A scrubbing roller, 30 mm in diameter, needs wetting along its length from above. The pump gives 0.3 L/min of water with detergent.

Take x from the robot's centre line and heights from the floor. The roller runs from x -149 to 178, with its axis at height 15. The bar lies 10 mm behind that axis at height 44, in half-round saddles for a 6 mm tube, 2.4 wide, at x -110 and 20. The saddles are open below, and the bar is glued up into them. At x 152 it goes up through a 6.1 hole in a ceiling 2.5 thick, whose top is at height 57. There a push-in reducer, which grips 12 mm of straight 6 mm tube, brings the water; its upper stop is at height 70. The right end, short of x -145, is closed by a plug for a 4 mm bore.

The load is only its own weight and the shaking of the deck. Make 3,000 a year.

Saddles, reducer and plug all ask for a 6 mm tube with a 4 mm bore. I use stainless steel, which stands detergent and keeps small drilled holes clean and true. One bend turns the end up, so there is no elbow to leak. But the teeth of a push-in collet hardly bite on smooth stainless steel, so a groove 1 wide and 0.2 deep runs round the end for them, and leaves 0.8 of the wall. I put it 8 to 9 mm below the tip, within the reducer's 12. The reducer's maker has the last word on its place and size: they must be set to his drawing before tubes are ordered.

The bend's centre line has a radius of 10. The end rises 26 mm, which leaves 16 mm straight for the reducer's 12. The bend ends at height 54, 0.5 mm below the ceiling, so only straight tube passes the 6.1 hole. A radius of 12, twice the diameter, would be easier to bend, but its last 1.5 mm would lie inside the ceiling. At the ceiling's lower face the inner side of that bend stands out by 0.13 mm, where the hole leaves 0.05: they would clash by 0.08. The tighter bend stretches the tube's outer side by 3/10, or 30%, so the tube is ordered annealed, which stands 35% or more. The other end stops at x -129.

Six holes of 1.2 mm, 48 apart from x -120 to 120, go through the lower wall only and miss both saddles. Together they open 6.8 mm² against the bore's 12.6, so the holes and not the tube govern the flow, and the far ones still get their share. At 0.3 L/min the water leaves at about 0.7 m/s. The last 58 mm of roller on the left get no hole of their own; the roller has to spread water there.

The part in CadQuery (millimetres):

```python
"""Drip bar. x is from the robot's centre line; y and z are from the axis of the tube's long run, which lies at height 44."""

import cadquery as cq

DRIP, DRIP_D, DRIP_WALL, DRIP_END, DRIP_BEND, DRIP_RISE, DRIP_HOLE, DRIP_HOLES = (152, 205, 44), 6, 1, -129, 10, 26, 1.2, range(-120, 125, 48)
DRIP_GROOVE = (8, 1, 0.2)  # for the teeth of the reducer's collet: below the tip, width, depth; to be set to its maker's drawing

x = DRIP[0]
path = (
    cq.Workplane("XZ")
    .moveTo(DRIP_END, 0)
    .lineTo(x - DRIP_BEND, 0)
    .tangentArcPoint((x, DRIP_BEND), relative=False)
    .lineTo(x, DRIP_RISE)
)
bar = (
    cq.Workplane("YZ", origin=(DRIP_END, 0, 0))
    .circle(DRIP_D / 2)
    .circle(DRIP_D / 2 - DRIP_WALL)
    .sweep(path)
)

holes = cq.Workplane("XY").pushPoints([(u, 0) for u in DRIP_HOLES]).circle(DRIP_HOLE / 2).extrude(-5)

below_tip, width, depth = DRIP_GROOVE
groove = (
    cq.Workplane("XY", origin=(x, 0, DRIP_RISE - below_tip))
    .circle((DRIP_D + 1) / 2)
    .circle(DRIP_D / 2 - depth)
    .extrude(-width)
)

result = bar.cut(holes).cut(groove)
```
